- One long wall of a pump box on a robot's deck; a water tank stands on the box.
- Datum: the lower rear corner of the wall's outer face; sizes along, then up.
- Floor and lids, 9 mm thick, lie at 0 to 9 and 117 to 126 mm up. End walls, also 9 mm, close the box at 0 and 645 mm along. The edges of floor and end walls stop 5 mm inside the outer face, those of the lids 5.5 mm, so that they lift out freely.
- Two cleats for the lids' screws are glued to the inner face, 97 to 117 mm up, at 347 to 457 and 493 to 603 mm along.
- M6 screws for the tank's brackets pass at (60, 97) and (180, 97).
- A hose clip outside needs an M5 thread at (570, 69).
- A nut on the floor at 128 mm along, 52 mm in from the outer face, must be reached from outside.
- Half of 55 m³/h of cooling air leaves here.
- The lid loads the wall with 100 N.
- Rain and spray. 40 a year.

Loads are small and only 40 are made, so a mould is out. 9 mm plywood is light, glues well and is cut on a router in one set-up. It is painted, except where it is glued.

- **Rebates.** All four edges are rebated 9 mm wide and 4 mm deep. They locate floor and ends for gluing and give the lid a ledge. The remaining 5 mm covers the neighbours' end grain. The lid has 0.5 mm of play and bears on 3.5 mm of the ledge; its 100 N over a length of about 320 mm is under 0.1 MPa.
- **Vent.** One slot of 100 × 46 mm with 12 mm corners, centred 128 mm along and 44 mm up, lets air out and a spanner in to the floor nut. At 27.5 m³/h the air leaves at 1.7 m/s.
- **Holes.** Two of 6.6 mm for the bracket screws. One of 6.5 mm takes a tee nut from inside, since plywood holds no M5 thread that can be used often.

CAD program (CadQuery, mm):

```python
"""Right box side, lying on its outer face.

The origin is the middle of that face; x runs to the rear, y up and z into the box.
"""

import cadquery as cq

UP = (True, True, False)
CLEAR = {3: 3.2, 4: 4.5, 5: 5.5, 6: 6.6, 8: 9, 10: 11, 12: 13}
LARGE_WASHER = (6.4, 18, 1.6)
TEE_NUT_HOLE = 6.5
RIVET_HEAD_T = 1.5
HULL_TOP = 345
GASKET_SET = RIVET_HEAD_T
DECK_T = 6
DECK_Z = HULL_TOP + GASKET_SET
DECK_TOP = DECK_Z + DECK_T
HOSE_HOLDER = (16, 17, 5)
BOX_H = 126
BOX_REAR = -340
BOX_FRONT = 305
BOX_Z = DECK_TOP + LARGE_WASHER[2]  # on washers, so that rain and leaks run out under it
PLY_T, REBATE = 9, 4
BOX_L, BOX_Y = BOX_FRONT - BOX_REAR, (BOX_FRONT + BOX_REAR) / 2
INSET = PLY_T - REBATE
BOX_TOP = BOX_Z + BOX_H
LID_Z = BOX_TOP - PLY_T
VENT, VENT_AT = (100, 46), (-212, 398)
SIDE_SCREWS, SIDE_SCREW_DROP = (-60, 60), 20  # they hold the tank's brackets from outside the box
BIN_Y = -220
DRAIN_HOLDER_AT = (230, 440)  # (y, z) of the drain hose's free end, stowed on the right side of the box


def on_side(y, z):
    return BOX_Y - y, z - BOX_Z - BOX_H / 2


DRAIN_SCREW_AT = (DRAIN_HOLDER_AT[0], DRAIN_HOLDER_AT[1] - HOSE_HOLDER[1])

inner = cq.Workplane("XY").box(
    BOX_L - 2 * PLY_T, BOX_H - 2 * PLY_T, PLY_T, centered=UP
)
vent = (
    cq.Workplane("XY")
    .center(*on_side(*VENT_AT))
    .rect(*VENT)
    .extrude(PLY_T)
    .edges("|Z")
    .fillet(12)
)

side = (
    cq.Workplane("XY")
    .box(BOX_L, BOX_H, INSET, centered=UP)
    .union(inner)  # rebated all round
    .cut(vent)
    .pushPoints([on_side(BIN_Y + y, LID_Z - SIDE_SCREW_DROP) for y in SIDE_SCREWS])
    .circle(CLEAR[6] / 2)
    .cutBlind(PLY_T)
    .pushPoints([on_side(*DRAIN_SCREW_AT)])
    .circle(TEE_NUT_HOLE / 2)
    .cutBlind(PLY_T)
)

result = side
```
